- A short link in a helicopter's rotor controls: one end hinges in a single plane, the other ends in a bought ball joint. Two drive the swashplate round; two set the tail blades' pitch.
- Hinge: a shoulder screw, 4 mm across and 5.2 mm long under its head.
- Ball joint: a plastic eye with an M3 thread; its ball centre is 15 mm from its end face. An M3 stud, 14 mm long, goes 6.5 mm into the link.
- Hinge axis to ball centre: 31 mm.
- Worst load: 105 N along the link, with the tail servo stalled at the end of its travel.
- At the tail it circles at 6,260 rpm, 22 mm from the axis, so keep it light.
- Wet and dusty. 800 a year.

With 15 mm taken by the ball joint, 16 mm is left from hinge to end face. The link is a small flat bar, milled from 7075-T6 for light weight and a firm M3 thread.

It is 5 mm thick, so the 5.2 mm shoulder leaves 0.2 mm of play and the screw can be tight while the link swings. The hinge hole is reamed to 4 mm in an 8 mm round eye. From there the bar tapers to 6 mm wide.

The stud's thread is 7 mm deep and leaves 1 mm of wall on the flat sides. That is thin, but 105 N over the 23 mm² round the thread is only 5 MPa. The drilled hole ends 5.5 mm short of the hinge hole. The hinge has no bush, so wear there should be checked at service.

CAD program (CadQuery, mm):

```python
"""Hinged link. Hinged at one end; a stud joins it to a ball link."""

import cadquery as cq

PITCH = {3: 0.5, 4: 0.7, 5: 0.8, 6: 1.0}  # ISO 261 coarse threads
EYE_L = 15
LINK_L = 31
LEVER_T = 5


def tapped(body, size, face, origin, depth):
    """A blind thread, drilled three pitches deeper."""
    body = body.faces(face).workplane(origin=origin).hole(size, depth)
    return (
        body.faces(face)
        .workplane(origin=origin)
        .hole(size - PITCH[size], depth + 3 * PITCH[size])
    )


end = LINK_L - EYE_L
part = (
    cq.Workplane("XY")
    .moveTo(0, 4)
    .threePointArc((-4, 0), (0, -4))
    .lineTo(end - 4, -3)
    .lineTo(end, -3)
    .lineTo(end, 3)
    .lineTo(end - 4, 3)
    .close()
    .extrude(LEVER_T / 2, both=True)
    .faces(">X")
    .edges("|Z")
    .fillet(0.5)
    .faces(">Z")
    .workplane(origin=(0, 0, 0))
    .hole(4)
)
part = tapped(part, 3, ">X", (end, 0, 0), 7)

result = part
```
